- Joins four folding arms and an umbrella's shaft into one drone frame, and houses the power board. One a year; used in rain.
- Datum: shaft axis; z = 0 at the arm pivots, which lie 77 mm out on the diagonals.
- Hinges 27.4 mm wide fold 88° down on 14 mm pins. At proof load each heel, 18 to 22.5 mm inside its pivot, presses down at z = 4 with 650 N; the two pins together pull up with 670 N.
- Two lock plates per arm, 11.3 mm thick, stand on z = −27 and swing on upright screws 80 mm out, 20 mm to each side.
- Shaft: 12 mm, gripped by two O-rings 11.5 × 2.
- Board: 80 mm square with its corners cut off by 10 mm, hung on four 12 mm standoffs at 36 mm radius, top at z = −28.
- Cover fills z = 13 to 16; tray closes z = −37.
- Arm plugs, 5.2 × 10.2 mm, pass inward at z = −4.
- An 8 mm boom leaves along −x at z = 4.
- On the cover stand the flight controller's four dampers, at x = ±25.5, y = −25.5 and −57.5, and the battery shelf's five posts, at x = ±25.5, y = 25.5 and 57.5, and at x = 62, y = 17 beside the battery's socket. All nine are screwed into M3 inserts at z = 13.
- A collar round the shaft is screwed down through the cover, 17 mm to each side along x.
- A rubber band pulls each lock plate shut from a screw in the hub's underside, 90.5 mm out, 20.5 mm to the side.

The heels decide the structure. Behind each arm stands a 5 mm wall with a ledge at z = 4. Beside the 13 × 9 mm lead hole, 15 × 5 mm of it carries 650 N at 9 MPa. The cheeks are 14 mm thick at the pins, which load them with only 335 / (14 × 14) = 1.7 MPa.

I print it in PA12 powder. The lock slots, lead windows and cored cheeks then need no supports, and a single hub needs no mould. The pivot bores are reamed in line, so each pair of pins shares one axis.

Hollow flanks join the four stations. They are 8 mm thick at the rims and 3 mm between. Four ribs, 8 mm wide and 29 mm high, run to a 26 mm boss round the shaft; windows in them pass the leads. The O-ring seat is 15.2 mm across, which leaves 1.6 mm for a 2 mm cord, a squeeze of one fifth. Small posts on the ribs take the board's standoffs.

The part in CadQuery (millimetres):

```python
"""Hub. A ring of four arm stations, with ribs to the boss that grips the umbrella's shaft."""

from math import cos, hypot, radians, sin, sqrt
import cadquery as cq

ARMS = (45, 135, 225, 315)
SIDES = (1, -1)
PIVOT_R = 77
LEAD_IN = 0.5
BAND_PILOT = 2
PILOT = 2.3
LOCK_PILOT = 2.5
INSERT_D, INSERT_L = 4, 5  # M3 threaded insert
HUB_R, HUB_TOP, HUB_BOTTOM = 95, 16, -37
CHEEK_IN, CHEEK_OUT, CHEEK_ROUND = 14, 26, 18
WAIST_R, WAIST_WALL = HUB_R - CHEEK_OUT, 8  # the hollow flanks between the arm stations
WAIST_WEB, WAIST_WEB_Z = 3, (-32, 1)  # they are thinner between their rims
CORES = ((63.5, -27), (67, -12))  # up to the same rim, the root of each cheek is cored out from inside: how far out, and how far down
BACK_IN, BACK_OUT = 54, 59  # the wall behind each hinge
LEDGE_Z, BRIDGE = 4, (5, 64)  # the heel of the hinge bears down on that wall, and a bridge closes the ring behind it
TIE_HOLE_D, TIE_HOLE_PITCH, CHEEK_EDGE = 3, 15, 2
COVER_T, COVER_R = 3, 72
DECK = HUB_TOP - COVER_T
RIB_W, RIB_BOTTOM, BOSS_D, RIB_EYE_D = 8, -16, 26, 17
POST_R, POST_D = 36, 9
POST_XY = POST_R / sqrt(2)
LEAD_Z, LEAD_HOLE, RIB_WINDOW_H = -4, (13, 9), 12
PIN_D = 14
TRAY_SCREW = (58.5, 20)
PEG_R = 61
PEG_L = 3
PEG_SLOT = (4.2, 3.1)
SHAFT_D = 12
SHAFT_PLAY = 0.1
GRIP_SEAT_D = 15.2
GRIP_SEAT_L = 4.5
GRIP_LEAD_IN = (0.4, 1.2)
COLLAR_SCREW_X = 17
BOOM_D = 8
BOOM_Z = 4
BOOM_FROM = 60
BOOM_BOSS_D, BOOM_BOSS_END, BOOM_PLAY = 15, 78, 0.3
BOOM_BOLTS = (72, 194)
BOOM_BOLT_D = 3.1
BOOM_FLAT = 6
LOCK_AT = (80, 20)
SLOT_X, SLOT_Z = (66, 92), (-27, -15.25)
LOCK_SCREW_Z, LOCK_SCREW_L, LOCK_BORE = -31, 22, 3.3
BAND_AT = (90.5, 20.5)
BAND_SCREW_L = 8
BRACKET_POST = (62, 17)  # the post beside the battery's socket takes the push and pull of the plug
DAMPER_PITCH = 32
CARRIER_Y = -POST_XY - DAMPER_PITCH / 2


def toward(angle, length=1):
    return cq.Vector(cos(radians(angle)), sin(radians(angle)), 0) * length


TRAY_SCREWS = [toward(a, TRAY_SCREW[0]) + toward(a + 90, s * TRAY_SCREW[1]) for a in ARMS for s in SIDES]
POSTS = [toward(a, POST_R) for a in ARMS]
DAMPERS = [cq.Vector(s * POST_XY, CARRIER_Y + t * DAMPER_PITCH / 2, 0) for t in SIDES for s in SIDES]
SHELF_POSTS = [*[p * -1 for p in DAMPERS], cq.Vector(*BRACKET_POST, 0)]


def level(z):
    return cq.Workplane("XY", origin=(0, 0, z))


def at_arms(body):
    """That body, drawn along x, at each of the four arms."""
    return body.newObject([s.rotate(cq.Vector(0, 0, 0), cq.Vector(0, 0, 1), a) for a in ARMS for s in body.vals()])


def square(z, reach, height):
    """A square block with its sides toward the arms."""
    return level(z).transformed(rotate=(0, 0, ARMS[0])).rect(2 * reach, 2 * reach).extrude(height)


def flanks(z, radius, height):
    """The four round hollows between the arm stations."""
    return level(z).polarArray(HUB_R * sqrt(2), 0, 360, 4).circle(radius).extrude(height)


def boom_bolt_seat():
    """What a socket of the boom loses to its upright bolt: the hole, and a flat for head and nut."""
    cut = cq.Workplane("XY").cylinder(2 * BOOM_FLAT, BOOM_BOLT_D / 2)
    for s in SIDES:
        cut = cut.union(level(s * (BOOM_FLAT + 2)).cylinder(4, 4.5))
    return cut


# four arm stations, with hollow flanks between them
height = HUB_TOP - HUB_BOTTOM
hub = (
    square(HUB_BOTTOM, HUB_R, height)
    .cut(flanks(HUB_BOTTOM, WAIST_R, height))
    .cut(at_arms(level(HUB_BOTTOM).center(BACK_OUT, 0).rect(HUB_R, 2 * CHEEK_IN, centered=(False, True)).extrude(height)))
    .edges("|Z")
    .filter(lambda e: hypot(e.Center().x, e.Center().y) > HUB_R)
    .fillet(CHEEK_EDGE)
)

# round the ends of the cheeks
x, z, r = HUB_R - CHEEK_ROUND, HUB_TOP - CHEEK_ROUND, CHEEK_ROUND + 0.1
hub = hub.cut(at_arms(
    cq.Workplane("XZ")
    .moveTo(x + r, z)
    .lineTo(x + 2 * CHEEK_ROUND, z)
    .lineTo(x + 2 * CHEEK_ROUND, z + 2 * CHEEK_ROUND)
    .lineTo(x, z + 2 * CHEEK_ROUND)
    .lineTo(x, z + r)
    .threePointArc((x + r / sqrt(2), z + r / sqrt(2)), (x + r, z))
    .close()
    .moveTo(HUB_R, HUB_BOTTOM)
    .polygon(4, 2 * sqrt(2))
    .extrude(CHEEK_OUT + 10, both=True)
))

# seat of the cover
hub = hub.cut(square(DECK, COVER_R, COVER_T))

for wall, (low, high) in ((WAIST_WALL, (HUB_BOTTOM, HUB_TOP)), (WAIST_WEB, WAIST_WEB_Z)):
    room = square(low, BACK_IN, high - low).cut(flanks(low, WAIST_R + wall, high - low))
    hub = hub.cut(room.edges("|Z").fillet(3))

for reach, floor in CORES:
    length = reach - BACK_IN + WAIST_WALL
    cores = (
        level(floor)
        .pushPoints([(reach - length / 2, s * (CHEEK_IN + WAIST_WEB + CHEEK_OUT / 2)) for s in SIDES])
        .rect(length, CHEEK_OUT)
        .extrude(WAIST_WEB_Z[1] - floor)
        .cut(
            level(floor)
            .pushPoints([(HUB_R, s * HUB_R) for s in SIDES])
            .circle(WAIST_R + WAIST_WEB)
            .extrude(WAIST_WEB_Z[1] - floor)
        )
        .edges("|Z")
        .filter(lambda e: hypot(e.Center().x, e.Center().y) > reach)
        .fillet(2)
    )
    hub = hub.cut(at_arms(cores))

# ribs from the boss to each hinge
for a in ARMS[:2]:
    hub = hub.union(
        level(RIB_BOTTOM).transformed(rotate=(0, 0, a)).rect(2 * BACK_IN + 2, RIB_W).extrude(DECK - RIB_BOTTOM)
    )

# the way of the arm's leads
window = (
    cq.Workplane("XY", origin=((POST_R + BACK_IN) / 2, 0, LEAD_Z))
    .box(BACK_IN - POST_R, RIB_W, RIB_WINDOW_H)
    .edges("|Y")
    .fillet(1)
)
eye = (  # lightening hole
    cq.Workplane("XZ")
    .moveTo((BOSS_D - POST_D) / 4 + POST_R / 2, (DECK + RIB_BOTTOM) / 2)
    .circle(RIB_EYE_D / 2)
    .extrude(RIB_W / 2, both=True)
)
lead_hole = (
    cq.Workplane("YZ", origin=(BACK_IN - 2, 0, LEAD_Z)).slot2D(*LEAD_HOLE).extrude(BACK_OUT - BACK_IN + 2)
)
hub = hub.cut(at_arms(window)).cut(at_arms(eye)).cut(at_arms(lead_hole))

# bridges
hub = hub.union(at_arms(
    level(LEAD_Z + RIB_WINDOW_H / 2)
    .center(BACK_IN - BRIDGE[0], 0)
    .rect(BRIDGE[0] + 1, BRIDGE[1], centered=(False, True))
    .extrude(DECK - LEAD_Z - RIB_WINDOW_H / 2)
))

# ledges of the heels
hub = hub.cut(at_arms(
    level(LEDGE_Z)
    .center(BACK_IN, 0)
    .rect(BACK_OUT - BACK_IN + 1, 2 * CHEEK_IN, centered=(False, True))
    .extrude(HUB_TOP)
))

# tie holes in the flank
hub = hub.cut(
    cq.Workplane("YZ", origin=(BACK_IN, 0, BOOM_Z))
    .rarray(TIE_HOLE_PITCH, 1, 2, 1)
    .circle(TIE_HOLE_D / 2)
    .extrude(2 * WAIST_WALL)
)

hub = hub.union(level(RIB_BOTTOM).circle(BOSS_D / 2).extrude(DECK - RIB_BOTTOM))
hub = hub.union(level(RIB_BOTTOM).pushPoints(POSTS).circle(POST_D / 2).extrude(DECK - RIB_BOTTOM))

# lugs for the collar's screws
hub = hub.union(level(DECK).slot2D(2 * COLLAR_SCREW_X + POST_D, POST_D).extrude(-12))

hub = (
    hub.copyWorkplane(level(DECK))
    .pushPoints([(0, 0)])
    .cboreHole(SHAFT_D + SHAFT_PLAY, GRIP_SEAT_D, GRIP_SEAT_L, DECK - RIB_BOTTOM)
    .pushPoints([(s * COLLAR_SCREW_X, 0) for s in SIDES])
    .hole(PILOT, 12)
    .pushPoints([*DAMPERS, *SHELF_POSTS])
    .hole(INSERT_D, INSERT_L + 2)
)
hub = hub.cut(cq.Solid.makeCone(
    GRIP_SEAT_D / 2, GRIP_SEAT_D / 2 + GRIP_LEAD_IN[0], GRIP_LEAD_IN[1], cq.Vector(0, 0, DECK - GRIP_LEAD_IN[1])
))
hub = hub.cut(cq.Solid.makeCone(
    SHAFT_D / 2, SHAFT_D / 2 + LEAD_IN, LEAD_IN, cq.Vector(0, 0, DECK - GRIP_SEAT_L - LEAD_IN)
))
hub = hub.cut(level(RIB_BOTTOM).pushPoints(POSTS).circle(INSERT_D / 2).extrude(INSERT_L + 2))

# pivot bores and lock slots
hub = hub.cut(at_arms(
    cq.Workplane("XZ")
    .moveTo(PIVOT_R, 0)
    .circle(PIN_D / 2)
    .moveTo(SLOT_X[0], SLOT_Z[0])
    .rect(SLOT_X[1] - SLOT_X[0], SLOT_Z[1] - SLOT_Z[0], centered=False)
    .extrude(CHEEK_OUT + 10, both=True)
))

for (x, y), diameter, depth in (
    (LOCK_AT, 6, LOCK_SCREW_Z - HUB_BOTTOM),
    (LOCK_AT, LOCK_BORE, SLOT_Z[0] - HUB_BOTTOM),
    (LOCK_AT, LOCK_PILOT, LOCK_SCREW_Z + LOCK_SCREW_L + 0.75 - HUB_BOTTOM),
    (BAND_AT, BAND_PILOT, BAND_SCREW_L - 1),
):
    hub = hub.cut(at_arms(
        level(HUB_BOTTOM).pushPoints([(x, s * y) for s in SIDES]).circle(diameter / 2).extrude(depth)
    ))
hub = hub.cut(level(HUB_BOTTOM).pushPoints(TRAY_SCREWS).circle(PILOT / 2).extrude(8))

for grow, depth, taper in ((0, PEG_L + 1, 0), (2 * LEAD_IN, LEAD_IN, 45)):  # slots of the tray's pegs, and their lead-ins
    hub = hub.cut(
        level(HUB_BOTTOM)
        .polarArray(PEG_R, 0, 360, 4)
        .slot2D(PEG_SLOT[0] + grow, PEG_SLOT[1] + grow)
        .extrude(depth, taper=taper)
    )

# socket of the boom
boom_end, inward = cq.Vector(-BOOM_BOSS_END, 0, BOOM_Z), cq.Vector(1, 0, 0)
hub = (
    hub.union(cq.Solid.makeCone(BOOM_BOSS_D / 2 - 1, BOOM_BOSS_D / 2, BOOM_BOSS_END - BOOM_FROM, boom_end, inward))
    .cut(cq.Solid.makeCylinder((BOOM_D + BOOM_PLAY) / 2, BOOM_BOSS_END - BOOM_FROM, boom_end, inward))
    .cut(cq.Solid.makeCone(BOOM_D / 2 + LEAD_IN, BOOM_D / 2, LEAD_IN, boom_end, inward))
    .cut(boom_bolt_seat().translate((-BOOM_BOLTS[0], 0, BOOM_Z)))
)

result = hub
```
